A tracked sprayer's load bed sits on two ledges, one outside each chassis side plate. Design the ledge.

Measured from the plate's outer face, the height of its top edge, and the front end of the seat:
- The plate offers a straight, upright face 1,000 mm long to fix to. Three tapped M6 holes go through it, 50 mm below its top edge, at 270, 450 and 630 mm.
- A bed tube 30 mm wide rests on the ledge, level with the plate's top edge. It covers 9 to 39 mm out from the plate.
- Three M10 bolts come down through 12 mm holes in that tube's underside, 24 mm out, at 90, 500 and 910 mm.
- The rubber track runs below, from 19 mm out. Its top is 75 mm under the seat.
- Load: 4 kN downward per ledge. That is 400 kg of bed, tank and pump on two ledges, doubled for bumps.

It gets mud and spray. The shop needs 300 a year.

Rolled angle already has the two faces wanted, one to weld to the plate and one to carry the tube. I saw it from 45 x 45 x 5 mm S235, 1,000 mm long, and drill it in a jig.

The level leg reaches 45 mm out, 6 mm past the tube's outer edge. The other leg hangs down against the plate and leaves 30 mm above the track. Its lower edge ends only 2 mm above the rims of the M6 holes, so the weld along it stops 15 mm to either side of each.

The load acts 24 mm out, which is 19 mm from the upright leg's face. If only 300 mm of the length carried it, the bending stress would be 4,000 x 19 / (300 x 5² / 6) = 61 MPa, far below the yield of S235.

The three holes are 11 mm, the usual clearance for M10. At 24 mm out there is also space under the leg for a weld nut, so nobody has to hold a spanner above the track. The nut fixes the bolt's place, so the room for the welded frame's errors is in the tube's 12 mm holes: 1 mm each way. I take a flat nut, since the collar that many M10 weld nuts have is too wide for an 11 mm hole.

CAD program (build123d, mm):

```python
"""Bed rail. Angle 45 x 45 x 5 under the bed; its corner lies on the y axis.

Drawn upside down: the seat is the face at z = 0, and the leg that hangs against the plate points up. y = 0 is the middle of its length.
"""

from build123d import *

CLEAR = {3: 3.4, 4: 4.5, 5: 5.5, 6: 6.6, 8: 9, 10: 11, 12: 13, 16: 17}  # clearance holes
HULL_X = 165
HULL_T = 6
HULL_OUT = HULL_X + HULL_T
CHASSIS_END = 1000
RAIL = (45, 5)
RAIL_BOLT_X = 195
RAIL_BOLT_YS = (90, 500, 910)


def outline(points, plane=Plane.XY):
    """A face through points (u, v), or (u, v, radius) at a rounded corner."""
    turn = sum(a[0] * b[1] - b[0] * a[1] for a, b in zip(points, [*points[1:], points[0]]))
    with BuildSketch(plane) as face:
        Polygon(*[p[:2] for p in (points if turn > 0 else points[::-1])], align=None)
        for u, v, radius in (p for p in points if len(p) == 3):
            fillet(face.vertices().sort_by_distance((u, v, 0))[0], radius)
    return face.sketch


def holes(d, spots, plane=Plane.XY):
    with Locations(*[plane.location * Pos(*p) for p in spots]):
        Hole(d / 2)


leg, wall = RAIL
with BuildPart() as piece:
    extrude(outline([(0, 0), (leg, 0), (leg, wall), (wall, wall), (wall, leg), (0, leg)], Plane.XZ), CHASSIS_END / 2, both=True)
    holes(CLEAR[10], [(RAIL_BOLT_X - HULL_OUT, y - CHASSIS_END / 2) for y in RAIL_BOLT_YS])

result = piece.part
```
